Each robot wheel's gearbox hangs inside the hull from this part, which also carries the outer wheel bearing: 240 a year. Datum: wheel axis at the hull's outer face, z outward.

The case has radius 58 round the axle and 41 round a pinion axis at (36, 48), and fills a hull opening 0.5 larger. Angles run from the pinion line. The case has M4 threads 4.25 inside its edge (axle 100, 165, 195, 260°; pinion ±45°) and 4 mm dowels there (axle 130°, pinion −20°). The hull has M6 nuts 10 outside the case (axle 80, 150, 210, 280°; pinion 0°).

A 52 × 15 bearing starts at z 0, with a 25 × 40 × 7 seal outside it; the shaft is 25. The pinion's screw head reaches z 1.3. Rotating parts begin at z 27. The bearing takes up to 3.1 kN. Outside are rain and mud.

Wheel load, gear alignment and two seals meet here, so bearing seat, dowel holes and flange must be true to each other. Milling 6061-T6 in two set-ups does that without a casting pattern.

The plate is 8 thick and reaches 17 beyond the case, for the hull screws and the O-ring. The O-ring's groove, 2.5 wide, runs 3.5 outside the case's edge, so it presses on the hull beyond the opening. The M6 screws are outside it, so thread lock must seal their threads; the six M4 screws are inside, and need sealing washers. The two dowel holes are inside it too, so they are blind: if they went right through the plate, water could pass the loose-fitting dowels and get behind the O-ring. They are flat-bottomed and 6.5 deep from the inner face, for dowels that stand 6 out of the case, which leaves 1.5 of plate over them.

A 66 mm boss gives the bearing a wall of 7. It steps inward from 52.02 to 40 for the seal and 28 for the shaft, and ends at z 26, just short of the rotating parts. The bearing slides into its seat, since it is tight on the shaft.

A recess of 26, 4 deep, clears the pinion's screw.

The model, in CadQuery:

```python
"""Gearbox cover."""

from math import acos, cos, degrees, radians, sin
import cadquery as cq

CLEAR = {3: 3.4, 4: 4.5, 5: 5.5, 6: 6.6, 8: 9, 10: 11}  # ISO 273 medium
GROOVE_W, GROOVE_DEEP = 2.5, 1.5  # in a face, for O-ring cord of 2
MODULE = 1.5
GEAR_TEETH = 60
PINION_TEETH = 20
CENTRES = MODULE * (GEAR_TEETH + PINION_TEETH) / 2
MOTOR_AT = (36, 48)
LINE = degrees(acos(MOTOR_AT[0] / CENTRES))
CASE_R = (58, 41)
CASE_WALL = 8.5
COVER_T, COVER_OUT, BOSS_D, BOSS_H = 8, 17, 66, 26
GROOVE_OUT = 3.5
SLIDE = 0.02  # each bearing is tight by one ring (N7 or k5), and slides by the other (H7 or g6)
COVER_BORES = ((52 + SLIDE, 15), (40, 23), (28, BOSS_H))  # bearing 6205, lip seal, shaft
PINION_ROOM = (26, 4)
DOWEL_SLIP, DOWEL_DEEP = 4.02, 6.5  # blind and flat-bottomed: no water passes the dowels, which stand 6 out of the case


def around(r, angles, centre=(0, 0)):
    return [(centre[0] + r * cos(radians(a)), centre[1] + r * sin(radians(a))) for a in angles]


def round_case(out, axle_angles, motor_angles):
    """Places that lie so far outside the gearbox case's outline."""
    return (around(CASE_R[0] + out, [LINE + a for a in axle_angles])
            + around(CASE_R[1] + out, [LINE + a for a in motor_angles], MOTOR_AT))


CASE_SCREWS = round_case(-CASE_WALL / 2, (100, 165, 195, 260), (-45, 45))
CASE_DOWELS = round_case(-CASE_WALL / 2, (130,), (-20,))
FLANGE_SCREWS = round_case(10, (80, 150, 210, 280), (0,))


def case_outline(out):
    """The gearbox's plan, so far outside its case."""
    big, small = (r + out for r in CASE_R)
    touch = degrees(acos((big - small) / CENTRES))
    a, b, c = around(big, (LINE + touch, LINE + 180, LINE - touch))
    d, e, f = around(small, (LINE - touch, LINE, LINE + touch), MOTOR_AT)
    return cq.Workplane("XY").moveTo(*a).threePointArc(b, c).lineTo(*d).threePointArc(e, f).close()


def make_gearbox_cover():
    cover = case_outline(COVER_OUT).extrude(COVER_T).moveTo(0, 0).circle(BOSS_D / 2).extrude(BOSS_H)
    for d, depth in COVER_BORES:
        cover = cover.moveTo(0, 0).circle(d / 2).cutBlind(depth)
    room_d, room_deep = PINION_ROOM
    cover = cover.moveTo(*MOTOR_AT).circle(room_d / 2).cutBlind(room_deep)
    groove = (
        case_outline(GROOVE_OUT + GROOVE_W / 2).extrude(GROOVE_DEEP)
        .cut(case_outline(GROOVE_OUT - GROOVE_W / 2).extrude(GROOVE_DEEP))
    )
    return (
        cover.cut(groove)
        .pushPoints(CASE_SCREWS).circle(CLEAR[4] / 2).cutBlind(COVER_T)
        .pushPoints(FLANGE_SCREWS).circle(CLEAR[6] / 2).cutBlind(COVER_T)
        .pushPoints(CASE_DOWELS).circle(DOWEL_SLIP / 2).cutBlind(DOWEL_DEEP)
    )


result = make_gearbox_cover()
```
